Background: the stator of a servo motor is a 140 mm long stack of these sheets. It guides the rotor's flux through the winding.

- Rotor: 70.6 mm outside diameter, eight poles of 0.97 mWb each, 4,000 rpm (267 Hz). It must run free.
- Winding: 24 evenly spaced coil sides, each of 81 wires of 0.8 mm bare diameter, inside 0.5 mm of insulation. The wires are laid in from the bore.
- Housing: aluminium tube, bore 112.00 to 112.02 mm. It holds the stack by its grip alone, against 13.6 N m and up to 120 °C.
- All sheets must stack in register and be insulated from each other.
- Quantity: 700,000 a year.

At 700,000 a year a progressive die is the clear choice. The sheet is M400-50A, 0.5 mm thick, with an insulating coat.

The 72 mm bore leaves 0.7 mm of air round the rotor. The teeth are parallel, 4 mm wide, so their flux density stays even along their length, at about 0.9 T peak. Slots reach out to a radius of 51 mm. The 5 mm of iron behind them carries half a pole's flux at 0.485 mWb/(5 × 140 mm²) = 0.7 T. Each slot offers about 104 mm² for 41 mm² of copper and its insulation. Its mouth is 2.4 mm wide, so single wires drop in.

The outside is 112.19 mm. Aluminium outgrows steel by 0.13 mm over 100 K, so this interference still grips when hot. A notch, 3 mm wide and 0.9 mm deep, clocks the sheets. It lies over a tooth, where the iron is deepest.

CAD program (build123d, mm):

```python
"""Stator lamination."""

from math import cos, radians, tan
from build123d import *

STATOR_SEAT_D = 112
SLOTS = 24
SHEET = 0.5
STATOR_BORE = 72
SHRINK_FIT = 0.19
SLOT_ANGLE = 360 / SLOTS
TOOTH_W, SLOT_IN, SLOT_OUT, SLOT_MOUTH, SLOT_R, SLOT_TIP_R = 4, 37, 51, 2.4, 1.5, 0.4
NOTCH_W, NOTCH_DEPTH = 3, 0.8  # clocks the sheets in the bonding jig, and the stack in the shrinking jig


def outline(points):
    """Sketch from (x, y) or (x, y, fillet) corners."""
    with BuildSketch(mode=Mode.PRIVATE) as sketch:
        with BuildLine():
            Polyline(*[p[:2] for p in points], close=True)
        make_face()
        for x, y, radius in (p for p in points if len(p) == 3):
            fillet(sketch.vertices().sort_by_distance((x, y, 0))[0], radius)
    return sketch.sketch


def annulus(outer, inner):
    with BuildSketch(mode=Mode.PRIVATE) as sketch:
        Circle(outer / 2)
        Circle(inner / 2, mode=Mode.SUBTRACT)
    return sketch.sketch


def slot_half_width(radius):
    return radius * tan(radians(SLOT_ANGLE / 2)) - TOOTH_W / 2 / cos(radians(SLOT_ANGLE / 2))


def mirrored(side):
    return side + [(x, -y, *r) for x, y, *r in reversed(side)]


def slot_corners():
    """A half-closed stator slot along +x, between parallel teeth."""
    return mirrored([(STATOR_BORE / 2 - 1, SLOT_MOUTH / 2, SLOT_TIP_R), (SLOT_IN, SLOT_MOUTH / 2, SLOT_TIP_R),
                     (SLOT_IN, slot_half_width(SLOT_IN), SLOT_TIP_R), (SLOT_OUT, slot_half_width(SLOT_OUT), SLOT_R)])


def notch_corners():
    """The stacking notch of a lamination, over a tooth."""
    floor, out = STATOR_SEAT_D / 2 - NOTCH_DEPTH, STATOR_SEAT_D / 2 + 1
    return [(side * NOTCH_W / 2, y, SLOT_TIP_R) for side, y in ((1, floor), (1, out), (-1, out), (-1, floor))]


with BuildPart() as lamination:
    with BuildSketch():
        add(annulus(STATOR_SEAT_D + SHRINK_FIT, STATOR_BORE))
        slot = outline(slot_corners())
        with PolarLocations(0, SLOTS, SLOT_ANGLE / 2):
            add(slot, mode=Mode.SUBTRACT)
        add(outline(notch_corners()), mode=Mode.SUBTRACT)
    extrude(amount=SHEET)

result = lamination.part
```
